Trays are set down by hand in a cake cutter, often up to 10 mm out of place. Two of these stops, one at each side, must guide the tray into position and then hold it there with 0.5 mm of play a side.

Datum is the top of the plate on which tray and stop stand. The tray is aluminium, 600 wide, with upright sides and a rim 40 high. The stop's axis is 315.5 from the tray's middle. An M6 screw comes up through a 7 mm slot in the plate, reaches 10 above the surface and is turned from below by hand, so that the stop can be moved. Stay below the rim, since the blade passes over it.

The stop takes knocks from the tray and daily washing at 50 °C, and must be easy to see if it comes loose. Eighty a year.

A cone guides the tray whichever way it arrives. The base is 30 mm across, so at 315.5 mm from the middle its side stands 0.5 mm from the tray. The tip is 10 mm across, which makes the cone 10 mm slimmer on the tray's side: exactly the error it has to catch.

The taper takes 24 mm of height. That is steep enough for an aluminium edge to slide down rather than hang up. Below it a 3 mm straight collar holds the tray once it is down. At 28 mm in all, the stop stays 12 mm under the rim.

Blue acetal is slippery, doesn't mark the tray, stands the washing and shows up against cake. At 80 a year I turn it from rod, since a mould wouldn't pay. The M6 thread is 13 mm deep for the 10 mm of screw, so the screw clamps before it bottoms.

CAD program (CadQuery, mm):

```python
"""Side stop."""

import cadquery as cq

PITCH = {3: 0.5, 4: 0.7, 5: 0.8, 6: 1, 8: 1.25, 10: 1.5, 12: 1.75, 12.7: 1.27, 16: 1.5}  # 12.7 is 1/2-20 UNF, 16 a gland's thread
LEAD_IN = 0.5
STOP_D = 30
STOP_TIP = 10
STOP_FOOT = 3
STOP_H = 28


def tap(body, face, m, depth):
    """A blind thread, drilled two and a half pitches deeper."""
    return (
        body.faces(face).workplane(origin=(0, 0, 0)).hole(m, depth)
        .faces(face).workplane(origin=(0, 0, 0)).hole(round(m - PITCH[m], 1), depth + 2.5 * PITCH[m])
    )


tip, base = STOP_TIP / 2, STOP_D / 2
stop = (
    cq.Workplane("XZ")
    .polyline([(0, 0), (base - LEAD_IN, 0), (base, LEAD_IN), (base, STOP_FOOT), (tip, STOP_H - 1), (tip - 1, STOP_H), (0, STOP_H)])
    .close()
    .revolve(360, (0, 0, 0), (0, 1, 0))
)
stop = tap(stop, "<Z", 6, 13)

result = stop
```
